- At rest, a cable's end stop must seat below the front pulley of an exercise machine without touching the pulley. This part is the seat.
- Datum: the pulley's axis. The pulley is 90 mm across and 22 mm wide.
- Above: a steel beam 50 mm wide, with its underside 20 mm below the axis and its front end 75 mm ahead. A slot 28 mm wide runs along the middle of the underside, from 61 mm ahead of the axis to 51 mm behind it. The part is welded to what remains.
- Cable: 5 mm, leaving the front of the pulley 39 mm from the axis. It must run freely.
- Stop: a flat steel disc 36 mm across, square to the cable.
- Load: 530 N along the cable, at every pull of another station.
- One per machine, 2,000 a year.

The pulley hangs 25 mm below the beam, so the seat has to reach round it. One piece of 6 mm steel wire does that: two rails joined by a crossbar in front, bent, welded and powder-coated.

The rails run 34 mm apart. They pass the pulley's sides with 3 mm to spare and land on the beam just outside its slot. The gap between them is 28 mm, so the 36 mm disc can't slip through.

In front the rails climb at 22 degrees to the beam. The disc lies flat on this ramp and tilts the cable with it, still on the groove's tangent. A level seat would need legs down to below the rim. The ramp also brings the load within 14 mm of the front weld. As a plain beam, 112 mm between welds, each rail sees about 150 MPa.

CAD program (FreeCAD, mm):

```python
"""Guard."""

from math import cos, radians, sin, tan
import FreeCAD as App
import Part
from FreeCAD import Vector

BEAM_H = 70
WALL = 2
WIRE = 6
BEAM_Z = 1990
TOP = BEAM_Z + BEAM_H
GUARD_Y, GUARD_R, GUARD_RAMP, GUARD_RISE = 17, 47, 22, 45
PULLEY_D = 90
RIM_GAP = 3  # under the beam's roof: less than the cable, which so can't leave its groove
HIGH_Z = TOP - WALL - RIM_GAP - PULLEY_D / 2


def way(heading):
    return Vector(cos(radians(heading)), 0, sin(radians(heading)))


def bent(corners, radii, d=WIRE):
    edges = []
    start = corners[0]
    for before, corner, after, r in zip(corners, corners[1:], corners[2:], radii):
        u = (before - corner).normalize()
        v = (after - corner).normalize()
        half = u.getAngle(v) / 2
        arc_start = corner + u * (r / tan(half))
        arc_mid = corner + (u + v).normalize() * (r / sin(half) - r)
        arc_end = corner + v * (r / tan(half))
        edges.append(Part.LineSegment(start, arc_start).toShape())
        edges.append(Part.Arc(arc_start, arc_mid, arc_end).toShape())
        start = arc_end
    edges.append(Part.LineSegment(start, corners[-1]).toShape())
    path = Part.Wire(edges)
    profile = Part.Wire(Part.Circle(corners[0], corners[1] - corners[0], d / 2).toShape())
    return path.makePipeShell([profile], True, False)


def mirrored(corners):
    return corners + [Vector(c.x, -c.y, c.z) for c in reversed(corners)]


GUARD_Z = BEAM_Z - WIRE / 2 - HIGH_Z  # from the front pulley's axis, which its rails run round
GUARD_NOSE, GUARD_TAIL = (
    Vector((GUARD_R + GUARD_Z * cos(radians(a))) / sin(radians(a)), -GUARD_Y, GUARD_Z)
    for a in (-GUARD_RAMP, GUARD_RISE)
)
GUARD_KNEE = Vector(0, -GUARD_Y, 0) + way((GUARD_RISE - GUARD_RAMP) / 2 - 90) * (
    GUARD_R / cos(radians(GUARD_RISE + GUARD_RAMP) / 2)
)
GUARD = (
    mirrored([GUARD_TAIL + Vector(20, 0, 0), GUARD_TAIL, GUARD_KNEE, GUARD_NOSE]),
    [9, GUARD_R, 9, 9, GUARD_R, 9],
)

result = bent(*GUARD)
Part.show(result)
```
